Two gripper jaws turn on sleeves that hang from a plate, and this piece closes the sleeves from below. The datum is midway between the jaw pivots, which lie at y = ±9 mm. M3 screws come down through the sleeves; the right one continues below as the axle of a gear, whose top face is 3.25 mm under the sleeves' ends. A servo gear with a tip radius of 13.8 mm turns at the same height as this piece, on an axis 24.4 mm behind the datum. A spacer that ties the right jaw to its gear sweeps round the right pivot and comes no nearer than 6.25 mm to it, in front. With the servo stalled, the right pivot may see 30 N sideways and the left 16 N. 500 a year.

There is no room for nuts above the gear, so the keeper is tapped M3 at both pivots and its screws draw the sleeves tight. A 3 mm sheet leaves 0.25 mm over the gear.

The moving parts set front and back. The servo gear reaches to 10.6 mm behind the pivots, and the keeper stops at 8.4 mm. In front it extends 4 mm, with corners rounded to 3 mm, and clears the sweeping spacer by more than 1.8 mm. It is 26 mm wide, so 2.5 mm of acrylic surrounds the outer side of each thread.

The worst load bears on the right thread with 30 N / (3 × 3 mm²) = 3.3 MPa, which cast acrylic takes. The outline is laser-cut. The threads are drilled and tapped in a jig, because their spacing sets how the jaws' teeth mesh.

CAD program (build123d, mm):

```python
"""Jaw keeper. The origin is 29.9 mm behind the datum midway between the pivots, level with the underside; x points forward."""

import math
from build123d import *

T = 3.0  # cast acrylic
PIVOT = 3.1
M2, M3 = 2.0, 3.0
BASE_X = -75.0
POST_PITCH = 49.0
POSTS = [(BASE_X + a * POST_PITCH / 2, b * POST_PITCH / 2) for a in (-1, 1) for b in (-1, 1)]
SERVO_OFFSET = 5.5
HORN_HOLES = (5.5, 8.0, 10.5, 14.0)  # along each arm
INNER_HORN_R, SHORT_HORN_R, HORN_R = HORN_HOLES[1:]
COLLAR_PITCH = 19.6
LINK, CRANK_L = 80.0, 35.0
SHOULDER = Vector(15.5, 122.5)
LEVEL_L, LEVEL_ANGLE = 39.5, 152.0  # shoulder to the levelling rod's foot
LUG_L, LUG_ANGLE = 19.0, 60.0  # elbow to the triangle's front corner
GRIP_SCREW_X = 16.0
GRIP_SCREW_Y = 8.3
MODULE = 2.0
JAW_TEETH, SERVO_TEETH, GEAR_TEETH = 9, 12, 14
JAW_Y, GEAR_CENTRES = MODULE * JAW_TEETH / 2, MODULE * (SERVO_TEETH + GEAR_TEETH) / 2
MESH_ANGLE = -math.degrees(math.asin(JAW_Y / GEAR_CENTRES))  # servo shaft to the right jaw's pivot
JAW_X = SERVO_OFFSET + GEAR_CENTRES * math.cos(math.radians(MESH_ANGLE))
DRIVE_R = 8.5
NOSE_R = 4.0
KEEPER_FROM, PAIR_R, PAIR_ANGLE = 21.5, 6.6, -90.0
SLEEVE_D = 4.5
JAW_BORE = SLEEVE_D + 0.1
AHEAD = (Align.MIN, Align.CENTER)


def polar(length, angle):
    return Vector(length, 0).rotate(Axis.Z, angle)


def both_sides(*spots):
    return [(x, side * y) for x, y in spots for side in (-1, 1)]


COLLAR_SCREWS = both_sides((-SERVO_OFFSET, COLLAR_PITCH / 2))
GRIP_SCREWS = both_sides((-GRIP_SCREW_X, GRIP_SCREW_Y), (GRIP_SCREW_X, GRIP_SCREW_Y))
JAW_PIVOTS = both_sides((JAW_X, JAW_Y))
FRONT_EYE, REAR_EYE = polar(LUG_L, LUG_ANGLE), polar(LEVEL_L, LEVEL_ANGLE)
PAIR_SCREW, ORIGIN = polar(PAIR_R, PAIR_ANGLE), Vector(0, 0)
LINK_END, DRIVE_SCREW = Vector(LINK, 0), Vector(DRIVE_R, 0)
WALL_SCREWS = [SHOULDER + screw for screw in COLLAR_SCREWS]
BASE_HORN_SCREWS = [(end * r, 0) for r in (INNER_HORN_R, HORN_R) for end in (-1, 1)]  # along the arm, against its tipping moment
DRILLED = {
    "Base plate": {M3: [(x - BASE_X, y) for x, y in POSTS] + COLLAR_SCREWS},
    "Turret floor": {M2: BASE_HORN_SCREWS},
    "Left wall": {M3: WALL_SCREWS, PIVOT: [SHOULDER + REAR_EYE]},
    "Right wall": {M3: WALL_SCREWS},
    "Inner wall": {M3: [SHOULDER]},
    "Left link": {M3: [LINK_END]},
    "Right link": {M3: [LINK_END], PIVOT: [ORIGIN]},
    "Crank": {PIVOT: [(CRANK_L, 0)]},
    "Rod": {M3: [ORIGIN], PIVOT: [LINK_END]},
    "Wrist rod": {PIVOT: [ORIGIN, LINK_END]},
    "Triangle": {M3: [FRONT_EYE, REAR_EYE], PIVOT: [ORIGIN]},
    "Left forearm": {PIVOT: [ORIGIN, LINK_END]},
    "Right forearm": {M3: [(-CRANK_L, 0)], PIVOT: [ORIGIN, LINK_END]},
    "Gripper plate": {M3: GRIP_SCREWS, PIVOT: JAW_PIVOTS},
    "Jaw keeper": {M3: JAW_PIVOTS},
    "Wrist cheek": {M3: [ORIGIN]},
    "Wrist lug": {M3: [ORIGIN, FRONT_EYE]},
    "Right jaw": {M3: [DRIVE_SCREW], JAW_BORE: [ORIGIN]},
    "Left jaw": {JAW_BORE: [ORIGIN]},
    "Jaw gear": {PIVOT: [ORIGIN, DRIVE_SCREW]},
    "Servo gear": {M3: [PAIR_SCREW]},
}


def drilled_holes(piece):
    for d, spots in DRILLED[piece].items():
        with Locations(*spots):
            Hole(d / 2)


def jaw_bed():
    with BuildSketch(mode=Mode.PRIVATE) as bed:
        with Locations((KEEPER_FROM, 0)):
            Rectangle(JAW_X + NOSE_R - KEEPER_FROM, 2 * (JAW_Y + NOSE_R), align=AHEAD)
        fillet(bed.vertices().group_by(Axis.X)[-1], NOSE_R - 1)
    return bed.sketch


with BuildPart() as p:
    extrude(jaw_bed(), amount=T)
    drilled_holes("Jaw keeper")

result = p.part
```
